Design the fixed neutral contact of a 10 A wall-box breaker, made 100,000 times a year, which takes the current from the supply terminal to a silver tip. Measured from the point where the M3 terminal screw presses up on it, the tip (0.8 mm thick, 2.6 mm high, 3 mm wide) is welded to an upright face 16.3 mm forward, centred 6.3 mm up and 0.4 mm to the left; the moving contact presses the tip rearward with 2.2 N, and a case rib stands 1.05 mm behind that face. The screw is tightened to 0.5 N m and draws a steel cage, 4.6 mm wide inside, 6 mm long and centred on the screw, down onto a 1.5 to 4 mm² wire that enters from the rear and lies on the contact's upper side.

The current has to go from a clamped wire to a tip 16.3 mm forward and 6.3 mm up. One L-shaped strip does both jobs, so there is no joint between terminal and contact. It is blanked from 1 mm copper and bent once, at 0.8 mm inside radius.

The strip is 4.4 mm wide, which leaves 0.1 mm on each side in the cage. It runs 3 mm behind the screw, to the cage's rear end, so the wire is backed along the whole clamp. Screw and wire squeeze it from opposite sides, and the clamping force doesn't bend it.

From screw to tip the path is about 21 mm: 0.0175 Ω mm²/m x 0.021 m / 4.4 mm² = 0.08 mΩ, or 0.01 W at 10 A. The upright leg ends 0.6 mm above the tip, which sits wholly on flat metal. The contact force bends the strip with only 2.2 N x 5.8 mm / (4.4 x 1² / 6 mm³) = 17 MPa, so 1 mm is thick enough; the rib, 0.05 mm behind, backs the leg.

The part in OpenSCAD (millimetres):

```openscad
// Neutral contact. x runs to the rear, y up and z to the right;
// the terminal screw presses up on it at [39.3, -12.4, 0].

$fn = 96;

STRIP_T = 1;
STRIP_R = 0.8;
TONGUE_W = 4.4;
TONGUE_Z = 11.9;
NEUTRAL_STRIP = [[42.3, -TONGUE_Z], [23.5, -TONGUE_Z], [23.5, -4.2]];

function arc(centre, r, from, to, steps = $fn / 4) =
    [for (i = [0 : steps])
        let (a = from + (to - from) * i / steps)
        centre + r * [cos(a), sin(a)]];

// The section of a strip that is bent along a centre line:
// in along x to the corner, then up along y.
module bent(line, thickness, radius) {
    half = thickness / 2;
    centre = line[1] + (radius + half) * [1, 1];

    polygon(concat(
        [line[2] - [half, 0]],
        arc(centre, radius + thickness, 180, 270),
        [line[0] - [0, half], line[0] + [0, half]],
        arc(centre, radius, 270, 180),
        [line[2] + [half, 0]]
    ));
}

linear_extrude(height = TONGUE_W, center = true)
    bent(NEUTRAL_STRIP, STRIP_T, STRIP_R);
```
